Closing the back of an outdoor camera housing, this part also carries the camera, so that both are drawn out together; 100 are needed a year. From the housing's axis, the end face is 80 wide and reaches from 38 below to 52 above, with 8 mm corners. It has four M3 threads, at 34 to either side, 32 below and 46 above. A 1 mm rubber gasket lies between. The camera, up to 0.32 kg and centred about 80 mm in front, stands on a bracket 46 wide. Two M3 screws, 15 to either side and 4 below the axis, hold the bracket from inside, and its lower edge bears 18 below. Shocks reach 8 g.

The camera's shock load is 0.32 × 8 × 9.81 = 25 N at 80 mm, or 2 N m. The bracket levers on its lower edge, 14 mm under its screws, so each screw pulls with about 72 N. The bracket can only be screwed from inside, so the cap itself needs threads.

That settles the thickness. At 5 mm an M3 thread gets ten turns in aluminium, without inserts. The same thickness keeps the plate flat between screws that are 68 and 78 mm apart, so the gasket is pressed evenly.

The blank is laser cut from aluminium 5052 to the housing's own outline, so no edge stands out to catch water. Four clearance holes of 3.4 mm take the screws into the housing. These and the two threads are small for such thick plate, so they are drilled and tapped in a jig after cutting. The two threads come out on the wet side, within the gasket's ring, and rain would creep in along dry screws. So the bracket's screws go in with thread sealant, and get it afresh whenever they have been out.

The model, in CadQuery:

```python
"""Rear cap, drawn lying flat: the origin is on the housing's axis, y is up, and z runs from the outer face toward the camera."""

import cadquery as cq

CLEAR = {3: 3.4, 4: 4.5, 5: 5.5, 6: 6.6}  # clearance holes, ISO 273
CAMERA_W = 80
CAMERA_Z = (-38, 52)
CAMERA_CORNER = 8
REAR_CAP_T = 5
CAMERA_PORTS = [(y, z) for y in (-34, 34) for z in (-32, 46)]
SLED_SCREWS = [(-15, -4), (15, -4)]

cap = (
    cq.Workplane("XY")
    .center(0, sum(CAMERA_Z) / 2)
    .rect(CAMERA_W, CAMERA_Z[1] - CAMERA_Z[0])
    .extrude(REAR_CAP_T)
    .edges("|Z")
    .fillet(CAMERA_CORNER)
)
cap = cap.cut(cq.Workplane("XY").pushPoints(CAMERA_PORTS).circle(CLEAR[3] / 2).extrude(REAR_CAP_T))
# threads, open to the rain: their screws go in with thread sealant
cap = cap.cut(cq.Workplane("XY").pushPoints(SLED_SCREWS).circle(3 / 2).extrude(REAR_CAP_T))

result = cap
```
